- Keep fingers off a sealing shoe at up to 200 °C that moves 6 mm up and down over a tape.
- Datum: anvil top, at the seal line's inner edge and the shoe's middle; x along the tape, v outward, z up, mm.
- Raised, the shoe fills x ±20, v 0 to 10.5, z 6 to 32. The plate that carries it fills x −25 to 43, v 0.3 to 40, z 40 to 46.
- The tape slides on the anvil, under the guard.
- A like guard faces this one. On the narrowest tape the two seal lines are 3.9 apart.
- A separate back panel, 1 thick, closes v 41 to 42 and carries the guard on the anvil.
- The outside should stay below 55 °C.
- 300 a year, two to a machine.

The tightest limit is the facing guard: each may reach at most 1.95 mm inward of its seal line. With a 1 mm wall and 0.7 mm of air to the shoe's rib, this one reaches 1.7 mm, and 0.5 mm stays free between the two.

So it is 1 mm 5052 sheet, laser-cut and folded into a U of 72 × 43.7 mm, open at the back, where the panel is welded in. This alloy folds and welds well, and it carries heat off to the panel and the anvil. Whether the outside stays below 55 °C is to be tested.

The lower edge stands 1.5 mm over the anvil: enough for tape, too little for a finger. The top is level with the raised plate at z 46, which closes the box with 1 mm of air round it. Six 2.5 mm holes in one end wall, in a low and a high row, let warm air out.

The model, in CadQuery:

```python
"""Shoe guard. With its back it goes all round shoe, probe and leads. The head moves inside it, and only the tape passes under it. Origin: the brief's datum; y is v."""

import cadquery as cq

BASE_Z = 40
BASE_H = 88
DECK_Z = BASE_Z + BASE_H
RAIL_H = 27
RAIL_TOP = DECK_Z + RAIL_H
GROOVE_H = 1
TAPE_Z = RAIL_TOP - GROOVE_H
HEAD_STROKE = 6
SHOE_H = 26
SHOE_Z = TAPE_Z + HEAD_STROKE
INSULATOR_T = 10
INSULATOR_SINK = 1
HEAD_PLATE_X, HEAD_PLATE_V, HEAD_PLATE_T = (-25, 43), (0.3, 40), 6
GUARD_T = 1
GUARD_GAP = 1
GUARD_LIFT = 1.5
GUARD_X, GUARD_V = ((low - GUARD_GAP - GUARD_T, high + GUARD_GAP + GUARD_T) for low, high in (HEAD_PLATE_X, HEAD_PLATE_V))
HEAD_PLATE_Z = SHOE_Z + SHOE_H + INSULATOR_T - 2 * INSULATOR_SINK
GUARD_TOP, GUARD_VENT_D, GUARD_VENTS_Z = HEAD_PLATE_Z + HEAD_PLATE_T - TAPE_Z, 2.5, (10, 34)

(x0, x1), (v0, v1) = GUARD_X, GUARD_V
height = GUARD_TOP - GUARD_LIFT

inside = (
    cq.Workplane("XY", origin=(x0 + GUARD_T, v0 + GUARD_T, GUARD_LIFT))
    .box(x1 - x0 - 2 * GUARD_T, v1 - v0 - GUARD_T, height, centered=False)
    .edges("|Z and <Y")
    .fillet(GUARD_T)
)

result = (
    cq.Workplane("XY", origin=(x0, v0, GUARD_LIFT))
    .box(x1 - x0, v1 - v0, height, centered=False)
    .edges("|Z and <Y")
    .fillet(2 * GUARD_T)
    .cut(inside)
)

vents = (
    cq.Workplane("YZ", origin=(x0, 0, 0))
    .pushPoints([(v, z) for v in (10, 17, 24) for z in GUARD_VENTS_Z])
    .circle(GUARD_VENT_D / 2)
    .extrude(GUARD_T)
)
result = result.cut(vents)
```
